- The removable service panel of an incubator's air box needs lagging on its outer side. Air behind it reaches 60 °C in a 20 °C room.
- The panel is a cross of 496 × 124 and 256 × 192 mm with 5 mm corner radii. Lagging 10 mm thick surrounds it, cut to the same outline.
- Positions from the panel's centre, x to the right seen from outside, z up:
  - M4 panel screws with 8 mm heads at (±70, ±88) and (±215, ±54), undone for service
  - heater bushes at (±40, −70), hot in use, with nuts 16 mm across flats
  - a thermal cut-out, 16 mm in diameter, at (−85, −67)
  - an M4 earth stud at (−110, 18) with ring terminals and their wires
- A board tray stands 37 mm outside the panel.
- The lagging stays on the panel when that is taken off. One per machine, 400 a year.

This lagging travels with the panel, so it has the panel's exact outline and meets the surrounding foam edge to edge. A steel-rule die cuts the cross and all its openings from 10 mm foam in one stroke.

At 60 °C inside and 20 °C outside, its 0.073 m² pass at most 0.04 × 0.073 × 40 / 0.010 = 11.7 W.

Each opening follows what stands in it:
- Screws: 18 mm, which leaves 5 mm round the heads for a driver. The screws sit 8 mm from the panel's edge, so these openings break through the edge and become notches.
- Heater bushes: 30 mm. The foam stays almost 6 mm from the nuts' corners, away from the heat and clear of a spanner socket.
- Cut-out: 17 mm, a close fit with 0.5 mm all round.
- Earth stud: 50 mm, so that the terminals lie flat on the metal and their wires can lead away.

CAD program (FreeCAD, mm):

```python
"""Service insulation. The panel's centre lies at x = 0, z = AIR_Z; y runs inward, and the panel's outer face is at SERVICE_BACK."""

import FreeCAD as App
import Part
from FreeCAD import Vector

THIN_T = 1.21
BOX_EARTH = (-110, 420)
AIR_Z = 402
AIR_BACK = 100
FOAM_T = 10
SERVICE_WINDOW, SERVICE_LAP, SERVICE_BACK = [(224, 160), (464, 92)], 16, AIR_BACK - THIN_T  # a cross that passes heater and fans
SERVICE_SCREWS = [(s * x, AIR_Z + k * z) for x, z in ((70, 88), (215, 54)) for s in (-1, 1) for k in (-1, 1)]
HEATER_Z = 332
HEATER_HALF = 40
CUTOUT_AT = (-85, 335)
SERVICE_PORTS = [*[((s * HEATER_HALF, HEATER_Z), 30) for s in (-1, 1)], (CUTOUT_AT, 17), (BOX_EARTH, 50), *[(q, 18) for q in SERVICE_SCREWS]]


def hole(y, point, d, depth):
    """Makes a cutter that reaches depth to both sides of y."""
    x, z = point
    return Part.makeCylinder(d / 2, 2 * depth, Vector(x, y - depth, z), Vector(0, 1, 0))


def rounded_plate(wide, high, r):
    """Makes a foam plate around the panel's centre, with the face that lies on the panel at SERVICE_BACK."""
    corner = Vector(-wide / 2, SERVICE_BACK - FOAM_T, AIR_Z - high / 2)
    plate = Part.makeBox(wide, FOAM_T, high, corner)
    return plate.makeFillet(r, [e for e in plate.Edges if e.BoundBox.YLength > FOAM_T / 2])


def service_cross(lap):
    upright, crossbar = [rounded_plate(wide + 2 * lap, high + 2 * lap, 5) for wide, high in SERVICE_WINDOW]
    return upright.fuse(crossbar).removeSplitter()


cross = service_cross(SERVICE_LAP)
result = cross.cut([hole(SERVICE_BACK, place, d, FOAM_T + 1) for place, d in SERVICE_PORTS])
Part.show(result)
```
